A patient with one weak hand must find and press this stop key with the other, on the lid of a forearm unit. Take the centre of the switch button's top as zero, z up: the button is 3.5 mm in diameter, needs 5.2 N over 0.25 mm, and stands 1.5 mm above the switch's body. The lid's underside is at z 3.4 and its outer face at z 5.4. Its opening is a triangle with corners at (−11.7, 5.8), (5.3, −13.3) and (5.3, 5.8), rounded to 2.8 mm, and the box's walls stand at x 9 and y 10.5. The key must work wherever it is pressed and can't be lost with the lid closed; 20 are needed a year, for indoor use.

The opening is far larger than the button, so most presses land off centre. The face fills the triangle with 0.3 mm of play all round and stands 0.8 mm above the lid, where a finger feels it.

Below the lid a flange 1.2 mm wide and 0.9 mm thick keeps the key in. It has 0.6 mm of float, so the lid never holds the switch down. When a corner is pressed, the flange on the other side meets the lid and the key works as a lever on the button.

A 6.5 mm post reaches down to the switch. Its socket, 4.3 mm wide and 0.7 mm deep, sits loosely over the button and clears the switch's body by 0.8 mm, more than the travel. The key is powder-printed in PA12: face, flange and post come out as one piece without a mould. Its top edge is rounded.

The part in build123d (millimetres):

```python
"""Stop key. The brief's zero, the centre of the switch button's top, lies at (-11, 22.5, 37.6) here; the axes point the same way."""

from build123d import *

UP = (Align.CENTER, Align.CENTER, Align.MIN)
BOSS_D = 6.5
BOX_H = 43
BOX_WALL = 2
STOP_KEY, STOP_KEY_R, KEY_PROUD = [(-22, 28), (-6, 10), (-6, 28)], 2.5, 0.8
KEY_FLOAT = 0.6
KEY_FLANGE = 1.2
KEY_FLANGE_T = 0.9
KEY_SOCKET = (4.3, 0.7)
BOARD_Z = 31
BOARD_T = 1.6
KEYS = {"stop": (-11, 22.5), "open": (-42, -10), "close": (-47, 14)}
TACT_H = 5
BOARD_TOP = BOARD_Z + BOARD_T


def outline(corners):
    """A face through corners (x, y) or (x, y, radius)."""
    with BuildSketch(mode=Mode.PRIVATE) as plan:
        turning = sum(a[0] * b[1] - a[1] * b[0] for a, b in zip(corners, [*corners[1:], corners[0]]))
        Polygon(*[c[:2] for c in corners][::1 if turning > 0 else -1], align=None)
        for x, y, radius in (c for c in corners if len(c) > 2 and c[2]):
            fillet(plan.vertices().sort_by_distance((x, y, 0))[0], radius)
    return plan.sketch.face()


def rounded(corners, radius):
    return outline([(*c, radius) for c in corners])


def grown(face, by):
    return Face(face.outer_wire().offset_2d(by))


def prism(face, z0, z1):
    return Solid.extrude(Pos(0, 0, z0) * face, (0, 0, z1 - z0))


name = "stop"
face = rounded(STOP_KEY, STOP_KEY_R)
top = BOX_H + KEY_PROUD

button, flange = BOARD_TOP + TACT_H, BOX_H - BOX_WALL - KEY_FLOAT
with BuildPart() as key:
    add(prism(face, flange, top))
    fillet(key.faces().sort_by(Axis.Z)[-1].edges(), (top - flange) / 5)
    add(prism(grown(face, KEY_FLANGE), flange - KEY_FLANGE_T, flange))
    with Locations((*KEYS[name], button - KEY_SOCKET[1])):
        Cylinder(BOSS_D / 2, flange - button + KEY_SOCKET[1], align=UP)
        Cylinder(KEY_SOCKET[0] / 2, KEY_SOCKET[1], align=UP, mode=Mode.SUBTRACT)

result = key.part
```
